A toy drone's 5.6 g pouch battery slides into its bay from the tail and needs to stay there by friction alone, yet come out between two fingers. The part that presses on it sits in a channel in the bay's roof, 3.7 mm wide fore and aft, 16.8 mm long across and 3.0 mm deep, narrowing by 0.1 mm toward its top. Measured down from the roof, the battery's underside always rests at 7.8 mm; the battery is 17 mm wide and normally 7.0 mm thick, but anything from 6.7 mm to a swollen 7.7 mm turns up, no hard edge may touch the pouch, and 100,000 bays a year have to be fitted by hand without glue.

With a gap that varies by 1 mm and a pouch that must not be dented, I want a soft spring spread over the battery's width. Firm EPDM sponge does that. It is extruded as a profile and cut to 17 mm.

The strip is 4.0 mm wide, so the 3.7 mm channel pinches it and no glue is needed. It is 5.0 mm high: 3 mm sits in the channel and 2 mm hangs out. A normal battery lies 0.8 mm below the roof and squeezes it by 1.2 mm. At about 150 kPa the flat land, 1.6 x 17 mm, gives 4 N, and the bevel adds some 3 N.

The bevel rises at 30 degrees toward the tail. Its rear edge hangs only 0.6 mm below the roof, so a normal battery slips under it before it starts to press. A thin battery is held less firmly and a swollen one comes out harder; both are to be tried on samples.

The part in CadQuery (millimetres):

```python
"""Cell pad. z = 0 is the top of the channel, 3 mm above the face of the roof; +y points to the tail."""

import math
import cadquery as cq

RAMP_ANGLE = 30
CELL_PAD_W, CELL_PAD_L, CELL_PAD_H, CELL_PAD_LAND = 4.0, 17.0, 5.0, 1.6


def tan(degrees):
    return math.tan(math.radians(degrees))


def cell_pad_section():
    """Corners in y and z, hanging from z = 0."""
    half, bevel = CELL_PAD_W / 2, (CELL_PAD_W - CELL_PAD_LAND) * tan(RAMP_ANGLE)
    return [(-half, 0), (-half, -CELL_PAD_H), (CELL_PAD_LAND - half, -CELL_PAD_H), (half, bevel - CELL_PAD_H), (half, 0)]


result = cq.Workplane("YZ").polyline(cell_pad_section()).close().extrude(CELL_PAD_L / 2, both=True)
```
